Design the last gear, with its shaft, for three drives of a robot vacuum cleaner: two wheels and a side brush. Heights are from the gear case's inner floor, positive into the case.
- Driven by a nylon pinion, 12 teeth, module 0.8, shift +0.3, 18.4 mm away, at 3.8 to 8.7 mm; ratio 34:12. A wheel 26.2 mm across on the same pin fills 0.3 to 3.8 mm.
- Ball bearing 688 (8 x 16 x 5) at −2.5 to −7.5 mm.
- The cover, from 8.8 mm, has a 7.15 mm bore that ends at 10.35 mm.
- The driven hub has a 5.7 mm square socket from −7.5 to −14.5 mm, then a 1.8 mm floor. A 2.9 x 9.5 mm thread-forming screw holds it and must clamp it on the bearing's inner ring.
- Torque up to 0.61 N m, at up to 150 rpm.
- 300,000 a year.

One moulding does the work of gear, shaft and coupling. Acetal suits it: it runs well on the nylon pinion and holds a formed thread.

The 34 teeth are 4.2 mm wide. At 0.61 N m and a pitch radius of 13.6 mm they carry 45 N, about 38 MPa at the root. That sum leaves out the rise of stress in the corners at the tooth roots. A radius of 0.25 mm there limits it; in sharp corners the stress would be well above 38 MPa. The web is cored from both sides to 2 mm, which keeps the rim round.

Below the teeth the shaft is 9.4 mm thick, and so clears the neighbouring wheel by 0.5 mm. It steps down to 8 mm for the bearing, then to a 5.6 mm square that carries the torque at about 18 MPa of shear. The square's root has a radius of 0.2 mm for the same reason. The square ends 0.8 mm short of the hub's floor. That gap keeps the square off the hub's floor, and leaves room for the gate mark. The 8 mm seat ends at −7.3 mm, 0.2 mm inside the ring, so that the hub clamps the bearing. The bearing is at most 5 mm wide, and on a seat 5 mm long the hub could land on the seat's end and leave the inner ring loose. The radius at the square's root lies within those 0.2 mm, clear of the hub.

A 7 mm stub runs in the cover. The shaft is cored from both ends, which keeps its walls between 1.2 and 2.9 mm; the lower core is the screw's pilot.

The model, in CadQuery:

```python
"""Output gear. Last gear and shaft of a wheel or of the side brush."""

import math
import cadquery as cq

DRAFT = 0.6
ROOT_BLEND = 0.6
TOOTH_BLEND, SQUARE_BLEND = 0.25, 0.2  # inside radii at the roots of the teeth and of the driving square
GATE_ROOM = 0.8
BIG_PILOT = 2.3
WHEEL_MESHES = [(0.8, 34, 12), (0.7, 36, 12), (0.6, 34, 12), (0.5, 30, 12)]  # module, teeth of the wheel, teeth of the pinion, from this gear back to a drive wheel's motor; 60.2 : 1
SHIFT, BACKLASH = 0.3, 0.16  # both times the module
GEAR_ROOM = 8.8
GEAR_PLAY = 0.1
CASE_FLOOR = 2.5
OUTPUT_D = 8
OUTPUT_SQUARE = 5.6
OUTPUT_SEAT = -7.5  # here the hub meets the bearing's inner ring
SEAT_END = OUTPUT_SEAT + 0.2  # inside the ring, so that the hub lands on the ring and not on the shaft
OUTPUT_END = -14.5
STUB_D = 7
SQUARE_END = OUTPUT_END + GATE_ROOM  # short of the hub's floor, so that the square doesn't hold the hub off the bearing
GEAR_BOTTOM, GEAR_TOP = 4.3, 8.5
STUB_TOP = GEAR_ROOM + 1.4


def ring(*profile):
    """A profile of (radius, height) revolved about z."""
    return cq.Workplane("XZ").polyline(profile).close().revolve(360, (0, 0, 0), (0, 1, 0))


def teeth(module, count, shift):
    """Involute teeth of 20 degrees, the first on +x."""
    pitch, pressure = module * count / 2, math.radians(20)
    base, tip, root = pitch * math.cos(pressure), pitch + module * (1 + shift), pitch - module * (1.25 - shift)

    def half(r):
        roll = math.acos(min(base / r, 1))
        return (math.pi / 2 + 2 * shift * math.tan(pressure) - BACKLASH / 2) / count + math.tan(pressure) - pressure - math.tan(roll) + roll

    def at(r, a):
        return r * math.cos(a), r * math.sin(a)

    start = max(base, root + 0.1)
    middle = (start + tip) / 2
    foot, flank, crest = half(start), half(middle), half(tip)
    outline = cq.Workplane("XY").moveTo(*at(root, -foot))
    for k in range(count):
        a = k * math.tau / count
        outline = (
            outline.lineTo(*at(start, a - foot))
            .threePointArc(at(middle, a - flank), at(tip, a - crest))
            .threePointArc(at(tip, a), at(tip, a + crest))
            .threePointArc(at(middle, a + flank), at(start, a + foot))
            .lineTo(*at(root, a + foot))
            .threePointArc(at(root, a + math.pi / count), at(root, a + math.tau / count - foot))
        )
    return outline.close()


def toothed_wheel(module, count, z0, z1, hub):
    """A wheel whose web is cored from both sides."""
    root = module * (count / 2 - 1.25 - SHIFT)
    wheel = (
        teeth(module, count, -SHIFT)
        .extrude(z1 - z0)
        .translate((0, 0, z0))
        .edges("|Z")
        .filter(lambda e: math.hypot(e.Center().x, e.Center().y) < root + 0.01)
        .fillet(TOOTH_BLEND)
    )
    rim, depth = root - 1.6, (z1 - z0 - 2) / 2
    for z, d, floor in ((z0, depth, ">Z"), (z1, -depth, "<Z")):
        groove = ring((hub, z), (rim, z), (rim - 0.2, z + d), (hub + 0.2, z + d))
        wheel = wheel.cut(groove.faces(floor).edges().fillet(ROOT_BLEND))
    return wheel


wheel = toothed_wheel(*WHEEL_MESHES[0][:2], GEAR_BOTTOM, GEAR_TOP, 4.9)

# hub, bearing seat and stub
shaft = ring(
    (0, SEAT_END),
    (OUTPUT_D / 2, SEAT_END),
    (OUTPUT_D / 2, -CASE_FLOOR),
    (9.4 / 2, -CASE_FLOOR),
    (9.4 / 2 + (GEAR_BOTTOM + CASE_FLOOR) * math.tan(math.radians(DRAFT)), GEAR_BOTTOM),
    (9 / 2, GEAR_BOTTOM),
    (9 / 2, GEAR_ROOM - GEAR_PLAY),
    (STUB_D / 2, GEAR_ROOM - GEAR_PLAY),
    (STUB_D / 2, STUB_TOP),
    (0, STUB_TOP),
)

square = (
    cq.Workplane("XY", origin=(0, 0, SEAT_END))
    .sketch()
    .rect(OUTPUT_SQUARE, OUTPUT_SQUARE)
    .vertices()
    .fillet(0.6)
    .finalize()
    .extrude(SQUARE_END - SEAT_END, taper=DRAFT)
)

# core from the top, pilot hole with a lead-in from the square's end
bore = ring(
    (0, SQUARE_END),
    (BIG_PILOT / 2 + 0.3, SQUARE_END),
    (BIG_PILOT / 2, SQUARE_END + 0.3),
    (BIG_PILOT / 2, -5),
    (4.6 / 2 - (STUB_TOP + 5) * math.tan(math.radians(1)), -5),
    (4.6 / 2, STUB_TOP),
    (0, STUB_TOP),
)

gear = (
    shaft.union(square)
    .edges()
    .filter(lambda e: abs(e.Center().z - SEAT_END) < 0.01 and e.Length() < OUTPUT_SQUARE)  # all but the seat's own edge
    .fillet(SQUARE_BLEND)
    .union(wheel)
    .cut(bore)
)

result = gear
```
